Joint torque, 7.4 N m at worst, leaves a servo's steel output shaft and enters a sheet bracket. The part between them is yours, 3,000 a year.

Take the shaft's end as datum. The shaft has 25 vee teeth, 5.8 mm across the tips and 5.25 at the roots, running back 3.5 mm from the end, and an M3 thread in its centre. The bracket's inner face lies 1.0 mm beyond the shaft's end. The bracket is 20 mm wide, slides on from the side, and has four M2.5 screws on a 14 mm circle and an 8 mm bore for the centre screw's head. A fixed boss, 15 mm across, stands 3.8 mm behind the datum and must not be touched.

The part must push on by hand and come off again. It lives outdoors, outside the seals. The shaft is nickel-plated.

From the bracket to the fixed boss there are 4.8 mm. The horn takes 4.6: a 20 x 3 mm flange and a 9.5 mm hub, 1.6 high, which leaves 0.2 mm of air.

About 2.8 mm of the toothed socket bears on the shaft. At stall the teeth press with 7,400 / 2.76 = 2,700 N over 25 x 2.8 x 0.245 = 17 mm², or about 160 MPa if all share. 6061-T6 bears that, so I turn the horn from bar, broach and tap it, and anodise it.

The socket is 0.06 mm larger across than the shaft's teeth; nickel and anodising close this to a push fit. A groove, 6.2 mm across and 0.5 wide, takes the broach's chips at the blind end. Beyond it, 1 mm of metal lies under the centre screw.

Each bracket screw carries 264 N and has about 2.5 mm of full thread in the flange. A 0.4 mm chamfer on the outer rim leads the bracket on.

The model, in build123d:

```python
"""Drive horn."""

import math
from build123d import *

CASE_H = 40.5
EDGE = 0.2  # broken edges
PAN = {1.6: (0.35, 3, 1, 1.8), 2: (0.4, 3.5, 1.3, 2.2), 2.5: (0.45, 4.5, 1.7, 2.7), 3: (0.5, 5.5, 2, 3.2)}
HORN_SCREW = 2.5
CENTRE_SCREW = 3
THREAD_MOUTH = 0.3  # countersink of the open tapped holes
BOLT_CIRCLE = 14
HORN_D, HORN_T = 20, 3
LONG_SPAN = 52.2  # from the outer face of the idler horn, on the servo's rear side, to that of this horn
IDLER_FACE = -5.6  # the idler horn's outer face; like DRIVE_FACE and SPLINE_TOP, a height from the servo's rear face
DRIVE_FACE = IDLER_FACE + LONG_SPAN
HORN_LEAD_IN = 0.4  # on the outer rim, for the bracket
DRIVE_HUB_D, DRIVE_HUB_H = 9.5, 1.6
GEAR_LEAD_IN = 0.15
SPLINE_D, SPLINE_ROOT_D, SPLINE_TEETH = 5.8, 5.25, 25
SPLINE_CREST, SPLINE_TROUGH = 0.2, 0.16  # lands of the vee teeth
SPLINE_TOP = CASE_H + 5.1
SOCKET_PLAY = 0.06
CHIP_GROOVE_W = 0.5
CHIP_GROOVE_D = 6.2
HORN_WEB = DRIVE_FACE - SPLINE_TOP  # under the centre screw
UP = (Align.CENTER, Align.CENTER, Align.MIN)
DOWN = (Align.CENTER, Align.CENTER, Align.MAX)


def polar(radius, degrees, x=0):
    return (x + radius * math.cos(math.radians(degrees)), radius * math.sin(math.radians(degrees)))


def level(z):
    return Plane.XY.offset(z)


HORN_SCREWS = [polar(BOLT_CIRCLE / 2, a) for a in range(0, 360, 90)]


def rim(part, z, diameter, x=0):
    """The round edge of that diameter at height z."""
    return [e for e in part.edges().filter_by(GeomType.CIRCLE) if abs(e.radius - diameter / 2) < 1e-4 and (e.arc_center - Vector(x, 0, z)).length < 1e-4]


def spline_face(play=0):
    pitch = 360 / SPLINE_TEETH
    crest, foot = math.degrees(SPLINE_CREST / SPLINE_D), pitch / 2 - math.degrees(SPLINE_TROUGH / SPLINE_ROOT_D)
    tooth = ((SPLINE_ROOT_D, -foot), (SPLINE_D, -crest), (SPLINE_D, crest), (SPLINE_ROOT_D, foot))
    with BuildSketch() as sketch:
        Polygon(*(polar((diameter + play) / 2, k * pitch + a) for k in range(SPLINE_TEETH) for diameter, a in tooth), align=None)
    return sketch.face()


def countersink(diameter):
    """A 90 degree cone that goes down from z = 0."""
    with BuildPart() as cone:
        Cone(0, diameter / 2, diameter / 2, align=DOWN)
    return cone.part


def horn_blank(hub_d, hub_h):
    """Outer face on z = 0, hub toward +z."""
    with BuildPart() as horn:
        Cylinder(HORN_D / 2, HORN_T, align=UP)
        chamfer(rim(horn, 0, HORN_D), HORN_LEAD_IN)
        chamfer(rim(horn, HORN_T, HORN_D), EDGE)
        with Locations(*HORN_SCREWS):
            Hole(HORN_SCREW / 2)
            add(countersink(HORN_SCREW + 2 * THREAD_MOUTH), rotation=(180, 0, 0), mode=Mode.SUBTRACT)
        Cylinder(hub_d / 2, HORN_T + hub_h, align=UP)
    return horn.part


height = HORN_T + DRIVE_HUB_H
with BuildPart() as horn:
    add(horn_blank(DRIVE_HUB_D, DRIVE_HUB_H))
    chamfer(rim(horn, height, DRIVE_HUB_D), EDGE)
    with Locations(*[(x, y, HORN_T) for x, y in HORN_SCREWS]):
        add(countersink(HORN_SCREW + THREAD_MOUTH), mode=Mode.SUBTRACT)
    with BuildSketch(level(HORN_WEB)):
        add(spline_face(SOCKET_PLAY))
    extrude(amount=height, mode=Mode.SUBTRACT)
    with Locations((0, 0, HORN_WEB)):
        Cylinder(CHIP_GROOVE_D / 2, CHIP_GROOVE_W, align=UP, mode=Mode.SUBTRACT)
    with Locations((0, 0, height)):
        add(countersink(SPLINE_D + 2 * GEAR_LEAD_IN), mode=Mode.SUBTRACT)
    Hole(PAN[CENTRE_SCREW][3] / 2)

result = horn.part
```
